This shell closes the underside of a small folding drone and carries its rear feet, camera mounts and lower electronics; 200,000 are needed a year. From a datum on the floor (x left, y to the tail, z up), it meets the chassis rim at z = 32.2 in front and 16.55 behind y = 9.4, the top cover along a seam that slants from y = -2.4, z = 32.2 to y = 6.9, z = 19.8, and four chassis bosses with cored holes that end at z = 14, at (±6, -45) and (±11.8, 42). The top cover's own screws, at (±11, -45) and (±20.5, 21), are driven from below through this shell. The camera tilts about y = -62.5, z = 19 between two side cheeks, each with a 5.2 mm trunnion and a 3.1 x 1.2 mm tenon that is screwed down on z = 16 at (±13.6, -49.6); the camera's flex runs back into the shell. An 8.5 mm square flow sensor looks down at y = -12. Rear arms, 10.4 mm wide with their undersides at z = 9 near the hinge, swing about (±21, 36) from 30° behind abeam to 80° ahead of it; both ends need a stop, pressed with up to 0.03 N m. The chassis' hinge wells, 13.8 mm across, hang round these pivots down to z = 15.1. A landing puts 15 N on one foot. Grit gets in, and the electronics need air.

The shell is moulded in ABS with walls of 0.96 mm, drawn vertically. A slide on each side forms what a vertical pull can't: the air windows, the panel lines, the trunnion holes in the ears that carry the cheeks, and the slots for the cheeks' tenons in the side walls just behind the ears.

A pocket follows each rear arm's swing. Its wall is the folded stop, and a buttress under the chassis rim is the open one; the buttress is cored out, so that it doesn't sink as a thick lump. The pocket's floor lies 0.65 mm under the arm, where grit could jam it, so an 8.5 mm hole under each pivot lets the grit fall out.

The two feet are hollow, 5 x 8 mm at the root, and reach the floor. Four towers take the screw heads up to the chassis bosses. The sensor sits in an 8.7 mm square pocket over a 5.3 mm hole, and slots through the floor let air reach the electronics. The floor's bending under 15 N is to be tested.

The model, in build123d:

```python
"""Belly."""

import math
from functools import cache
from build123d import *

WALL = 0.95
SHELL_WALL = 0.96
PLAY = 0.1  # a side, between mouldings
DRAFT, CORE_DRAFT = 1.0, 0.8
SCREW_D = 1.4
PILOT_D, CLEAR_D, WELL_D, BOSS_D = 1.1, 1.6, 3.1, 3.2  # pilot, clearance hole, head well and boss
ARM_SWEEP = 30  # of an open arm, from abeam
ARM_FOLD = 110
FRONT_PIVOT = (19.5, -36.5, 43.7)  # z is the top of the arm
REAR_PIVOT = (21, 36, 16)
TILT_Y, TILT_Z = -62.5, 19
ARM_HALF = 5.2
PAD_H = 0.4
ROOT_TOP = {True: -3.3, False: -1}
HINGE_PLAY = 0.1
WELL_OUT_R = 6.9
STOP_HALF = ARM_HALF + 0.02
WAIST_Z = 32.2
SEAM_Y = -2.4
SEAM_SLOPE = 0.75
REAR_RIM = 19.8
SHOULDER = [(13, 7), (24.8, 14.8, 2), (27.6, 23, 3), (27.6, 43.2, 6.8), (13, 43.2)]
COVER_SCREWS = [(11, -45, 43), (20.5, 21, REAR_RIM)]  # x, y and the height at which the posts meet
PAN_Z = REAR_PIVOT[2] + PAD_H + 0.15
PAN_FRONT = 9.4
TAIL_Y = 47.2
BODY_HALF = 19.5
BELLY_SCREWS = [(6, -45, 14), (11.8, 42, 14)]
BELLY_Z, BILGE_Z, SILL_Z, FRONT_WALL = 7.3, 12.5, 8.35, -52.5
BELLY = [(21.3, FRONT_WALL), (21.3, -42), (19.7, -22), (BODY_HALF, 12)]
BILGE = [(19.9, FRONT_WALL + 0.4), (19.9, -42), (19.3, -22), (19.1, 12)]
KEEL = [(16.4, FRONT_WALL + 3), (16.4, -42), (17.2, -22), (17.2, 12)]
WINDOW = (-22.5, -13, 24.2, 29.2)  # y from, y to, z from, z to
SIDE_LINES = [[(-21, 22.3), (-5, 22.3), (-5, 13.5)], [(-3, 29), (6, 17.5), (6, 13.5)], [(-46.5, 22), (-43, 22), (-43, 18.5), (-36, 18.5)],
              [(-39.6, 26.6), (-41.6, 26.6), (-41.6, 24.5), (-39.6, 24.5)]]
FOOT_X, FOOT_Y, FOOT_W, FOOT_L = 11, 28, 5, 8
REAR_STOP, REAR_STOP_SLOPE = [(-0.4, 4.2), (5.5, 0.5), (10, 4.5), (10, 7.2, 0.8), (-0.4, 12.4)], [(1, PAN_Z), (12, 9.5)]
REAR_STOP_HOLE = [(3.6, 6.3, 0.5), (9.2, 6.3, 0.5), (0.8, 10.5, 0.5), (0.8, 7.9, 0.5)]
DRAIN_D = 8.5  # lets grit out from under the rear arms' roots
FLOW_Y = -12
FLOW_SIZE = 8.5
FLOW_LENS_D = 5
BELLY_FLOOR = BELLY_Z + SHELL_WALL
BELLY_VENT, BELLY_VENT_PITCH = (11, 2.1), (3.2, 12.3)
END_VENTS = [(41.5, 7, 5), (24.9, 9.5, 5)]  # y, length and number
FLEX_GATE, FLEX_GATE_Z = 26, 14  # the opening behind the camera, for its flex and for cooling air
TRUNNION_D = 5.2
EAR_IN, EAR_OUT = 16.9, 18.1
CHEEK_R = 8
CHEEK_TAIL = -47.5
TENON_X = 13.6
TENON_Y = -49.6
TENON_Z = 16
TENON_W = 3.1


def tan(degrees):
    return math.tan(math.radians(degrees))


def polar(r, degrees, centre=(0, 0)):
    return centre[0] + r * math.cos(math.radians(degrees)), centre[1] + r * math.sin(math.radians(degrees))


def whole(half):
    """The outline that a half outline and its mirror image make."""
    return [*half, *((-p[0], *p[1:]) for p in reversed(half) if p[0])]


def both(shape):
    return [shape, shape.mirror(Plane.YZ)]


def oblong(x, y, w, l, r=0):
    return [(x - w / 2, y - l / 2, r), (x + w / 2, y - l / 2, r), (x + w / 2, y + l / 2, r), (x - w / 2, y + l / 2, r)]


def outline(corners, z=0, inset=0):
    """A closed wire through corners (x, y, radius), set in by inset."""
    points = [Vector(c[0], c[1], z) for c in corners]
    hand = math.copysign(1, sum(a.cross(b).Z for a, b in zip(points, points[1:] + points[:1])))
    ends = []
    for k, p in enumerate(points):
        a, b = (p - points[k - 1]).normalized(), (points[(k + 1) % len(points)] - p).normalized()
        turn = math.atan2(a.cross(b).Z, a.dot(b))
        left = Vector(-a.Y - b.Y, a.X + b.X).normalized()
        p += left * (hand * inset / math.cos(turn / 2))
        r = corners[k][2] if len(corners[k]) > 2 else 0
        r = r and max(r - inset * hand * math.copysign(1, turn), 0.2)
        reach = r * abs(math.tan(turn / 2))
        ends.append((p - a * reach, r and p + left * math.copysign(r / math.cos(turn / 2) - r, turn), p + b * reach))
    edges = []
    for (start, middle, end), following in zip(ends, ends[1:] + ends[:1]):
        if middle:
            edges.append(Edge.make_three_point_arc(start, middle, end))
        edges.append(Edge.make_line(end, following[0]))
    return Wire(edges)


def ruled(*sections):
    return Solid.make_loft(list(sections), ruled=True)


def prism(corners, z0, z1, draft=DRAFT, inset=0, plane=Plane.XY):
    """An outline at z0 extruded to z1, narrowing by the draft."""
    if not draft:
        return Solid.extrude(plane * Face(outline(corners, z0, inset)), plane.z_dir * (z1 - z0))
    return ruled(plane * outline(corners, z0, inset), plane * outline(corners, z1, inset + abs(z1 - z0) * tan(draft)))


def pin(x, y, d, z0, z1, draft=DRAFT, plane=Plane.XY):
    """A round boss or core pin, d across at z0, narrowing toward z1."""
    base, h = Plane(plane.from_local_coords((x, y, z0)), plane.x_dir, plane.z_dir * math.copysign(1, z1 - z0)), abs(z1 - z0)
    return Solid.make_cone(d / 2, d / 2 - h * tan(draft), h, base) if draft else Solid.make_cylinder(d / 2, h, base)


def block(x0, x1, y0, y1, z0, z1):
    return Solid.make_box(x1 - x0, y1 - y0, z1 - z0, Plane((x0, y0, z0)))


def rib(x0, x1, y0, y1, z0, z1, draft=CORE_DRAFT):
    return prism([(x0, y0), (x1, y0), (x1, y1), (x0, y1)], z0, z1, draft)


def stroke(points, width):
    """The outline of a line of that width along points."""
    points, sides = [Vector(p) for p in points], []
    for k, p in enumerate(points):
        a, b = [(points[j + 1] - points[j]).normalized() for j in (max(k - 1, 0), min(k, len(points) - 2))]
        across = Vector(-a.Y - b.Y, a.X + b.X) * (width / 2 / (1 + a.dot(b)))
        sides.append((p - across, p + across))
    return [(p.X, p.Y) for p in [s[0] for s in sides] + [s[1] for s in reversed(sides)]]


def common(first, *others):
    for other in others:
        first = Compound((first & other).solids())
    return first


def union(first, *others):
    return Compound(first.fuse(*others).solids())


def less(first, *others):
    return Compound(first.cut(*others).solids())


def pilot(x, y, z, depth, plane=Plane.XY):
    """The cored hole of a thread-forming screw that enters at z, with its lead-in."""
    return union(pin(x, y, PILOT_D + 0.05, z, z + depth, CORE_DRAFT, plane), pin(x, y, SCREW_D + 0.1, z, z + math.copysign(0.25, depth), 40, plane))


SIDE = Plane.YZ  # sketches of y and z, extruded along x
AHEAD = Plane.XZ  # sketches of x and z, extruded toward the nose


def seam_y(z):
    """Where the slanted seam between belly and cover crosses the height z."""
    return SEAM_Y + (WAIST_Z - z) * SEAM_SLOPE


def stop_faces(pivot, front, half, reach_open, reach_folded):
    """The wall behind an arm's root, as corners: its open stop, the round of the pocket, its folded stop."""
    way = 1 if front else -1
    opened, folded = -way * ARM_SWEEP, way * (ARM_FOLD - ARM_SWEEP)
    corner = polar(half / math.sin(math.radians(ARM_FOLD / 2)), (opened + folded) / 2 + 180, pivot)
    return [polar(reach_open, opened, polar(half, opened - way * 90, pivot)), (*corner, half), polar(reach_folded, folded, polar(half, folded + way * 90, pivot))]


def pan_outline():
    return [(BODY_HALF, PAN_FRONT), (BODY_HALF + 0.1, 11.3), *SHOULDER[1:4], (18, SHOULDER[3][1]), (15.2, TAIL_Y)]


def well_z(front):
    """The underside of the deck that an arm's journal passes."""
    return (FRONT_PIVOT if front else REAR_PIVOT)[2] + ROOT_TOP[front] + HINGE_PLAY


def rear_pocket(wall=0.0):
    """The room in which the left rear arm swings."""
    corners = stop_faces(REAR_PIVOT, False, STOP_HALF - 0.08, 14, 27)
    return prism([*corners, (45, corners[2][1]), (45, corners[0][1])], SILL_Z - wall, PAN_Z + 2, CORE_DRAFT if wall else -CORE_DRAFT, -wall * 1.25)


def well_relief():
    """Room in the pocket's wall for the left rear well, which hangs under the pan."""
    (x, y, _), reach = REAR_PIVOT, WELL_OUT_R + PLAY
    corners = [(x - reach - 0.4, y - 6), (x + reach, y - 6), (x + reach, y + reach + 1), (x - 2.5, y + reach + 1), (x - reach - 0.4, y + 4.6)]
    return prism(corners, well_z(False) - PLAY, PAN_Z + 1, -CORE_DRAFT)


def rear_stop():
    """The left buttress, the room over its sloping top, and its hole."""
    at, (start, end) = Pos(*REAR_PIVOT[:2]) * Rot(0, 0, ARM_SWEEP), REAR_STOP_SLOPE
    over = common(prism([start, end, (end[0], PAN_Z + 1), (start[0], PAN_Z + 1)], 0, -20, 0, plane=AHEAD), prism(REAR_STOP, PAN_Z + 1, BELLY_Z, 3, -1))
    return at * prism(REAR_STOP, PAN_Z, BELLY_Z, 2), at * over, at * prism(REAR_STOP_HOLE, BELLY_Z, PAN_Z + 1, -CORE_DRAFT)


def flex_gate():
    return rib(-FLEX_GATE / 2, FLEX_GATE / 2, FRONT_WALL - 0.3, FRONT_WALL + 2, FLEX_GATE_Z, WAIST_Z + 1, -CORE_DRAFT)


def cheek_outline():
    front, low, high = TILT_Y - CHEEK_R, TILT_Z - CHEEK_R, TILT_Z + CHEEK_R
    return [(front, low, CHEEK_R - 0.1), (CHEEK_TAIL, low, 1.2), (CHEEK_TAIL, high, 1.2), (front, high, CHEEK_R - 0.1)]


@cache
def belly_body(wall=0.0):
    """The belly as a solid; with a wall, the room inside it."""
    tub = ruled(outline(whole(KEEL), BELLY_Z + wall, wall * 0.7), outline(whole(BILGE), BILGE_Z + wall * 0.25, wall), outline(whole(BELLY), WAIST_Z + wall, wall))
    tail = prism(whole([(BODY_HALF - 2.3, 7), (BODY_HALF + 0.1, 11.5), (BODY_HALF + 0.2, 15.5), *pan_outline()[3:]]), PAN_Z + wall, BELLY_Z + wall, 2, wall)
    rebate = prism([(EAR_OUT, -80), (30, -80), (30, CHEEK_TAIL + 0.4), (EAR_OUT, CHEEK_TAIL + 0.1)], WAIST_Z + 2, 0, -CORE_DRAFT if wall else 0, -wall)
    return less(union(tub, tail), *both(rear_pocket(wall)), *both(rebate))


def above_belly_rim():
    return prism([(-100, WAIST_Z), (SEAM_Y, WAIST_Z), (seam_y(REAR_RIM), REAR_RIM), (PAN_FRONT - 0.3, REAR_RIM), (PAN_FRONT - 0.2, PAN_Z), (80, PAN_Z), (80, 60),
                  (-100, 60)], -60, 60, 0, plane=SIDE)


def foot(wall=0.0):
    return prism(oblong(FOOT_X, FOOT_Y, FOOT_W, FOOT_L, 2), BELLY_Z + wall, wall, 4, wall)


def side_openings():
    """The window, the trunnion's hole, and the slot for a cheek's tenon."""
    y0, y1, z0, z1 = WINDOW
    return [prism(oblong((y0 + y1) / 2, (z0 + z1) / 2, y1 - y0, z1 - z0, 0.6), 18, 25, 0, plane=SIDE), pin(TILT_Y, TILT_Z, TRUNNION_D + 0.2, EAR_IN - 0.3, 20, 0, SIDE),
            block(EAR_IN - 0.2, 20, TENON_Y - TENON_W / 2 - 0.15, TENON_Y + TENON_W / 2 + 0.15, TENON_Z - 0.15, TENON_Z + 6)]


def belly_wells():
    return [p for x, y, z in BELLY_SCREWS for p in both(pin(x, y, WELL_D, z - WALL, BELLY_Z, -CORE_DRAFT))]


stop, *stop_rooms = rear_stop()
with BuildPart() as part:
    add([belly_body(), *both(foot())])
    add(both(less(stop, rear_pocket())))
    add([p for room in stop_rooms for p in both(room)], mode=Mode.SUBTRACT)
    for line in SIDE_LINES:
        add(both(less(prism(stroke(line, 0.5), EAR_OUT + 0.3, 25, 0, plane=SIDE), belly_body(0.15))), mode=Mode.SUBTRACT)
    # Ears that carry the cheeks
    low, high = TILT_Z - CHEEK_R - 1, TILT_Z + CHEEK_R + 1
    ridge = prism([(EAR_IN, TILT_Z), (EAR_IN + 0.12, low), (EAR_OUT, low), (EAR_OUT, high), (EAR_IN + 0.12, high)], -FRONT_WALL - 1, 80, 0, plane=AHEAD)
    add(both(common(prism(cheek_outline(), 10, 20, 0, plane=SIDE), ridge)))
    add([belly_body(SHELL_WALL), above_belly_rim(), *both(foot(SHELL_WALL)), *both(well_relief()), flex_gate()], mode=Mode.SUBTRACT)
    add([p for opening in side_openings() for p in both(opening)], mode=Mode.SUBTRACT)
    # Bosses and screw towers
    add(both(common(pin(TENON_X, TENON_Y, BOSS_D + 0.6, BELLY_Z, TENON_Z), belly_body(0.5))))
    add(both(pilot(TENON_X, TENON_Y, TENON_Z, -5)), mode=Mode.SUBTRACT)
    for x, y, z in BELLY_SCREWS:
        add(both(pin(x, y, WELL_D + 2 * WALL, z, BELLY_Z + 0.5, -CORE_DRAFT)))
        add(both(pin(x, y, CLEAR_D, BELLY_Z, z, 0)), mode=Mode.SUBTRACT)
    add(belly_wells(), mode=Mode.SUBTRACT)
    add([p for x, y, _ in COVER_SCREWS for p in both(pin(x, y, WELL_D + 0.3, BELLY_Z, SILL_Z + 1, 0))], mode=Mode.SUBTRACT)  # for the driver
    add(both(pin(*REAR_PIVOT[:2], DRAIN_D, BELLY_Z, SILL_Z, 0)), mode=Mode.SUBTRACT)
    # Pocket and window of the flow sensor, and vents
    add(prism(oblong(0, FLOW_Y, FLOW_SIZE + 2.4, FLOW_SIZE + 2.4), BELLY_Z + 0.5, BELLY_Z + 2.5, 0))
    add(prism(oblong(0, FLOW_Y, FLOW_SIZE + 0.2, FLOW_SIZE + 0.2), BELLY_FLOOR, BELLY_Z + 4, 0), mode=Mode.SUBTRACT)
    add(pin(0, FLOW_Y, FLOW_LENS_D + 0.3, BELLY_Z, BELLY_Z + 2, 0), mode=Mode.SUBTRACT)
    with BuildSketch(Plane((0, FLOW_Y + 0.6, BELLY_Z))):
        with Locations([(i * BELLY_VENT_PITCH[0], j * BELLY_VENT_PITCH[1]) for i in range(-4, 5) for j in range(-2, 3) if abs(i) > 2 or j not in (0, 2)]):
            SlotOverall(*BELLY_VENT, rotation=90)
    extrude(amount=SHELL_WALL, mode=Mode.SUBTRACT)
    with BuildSketch(Plane.XY.offset(BELLY_Z)):
        for y, length, count in END_VENTS:
            with Locations((0, y)), GridLocations(BELLY_VENT_PITCH[0], 0, count, 1):
                SlotOverall(length, BELLY_VENT[1], rotation=90)
    extrude(amount=SHELL_WALL, mode=Mode.SUBTRACT)

result = part.part
```
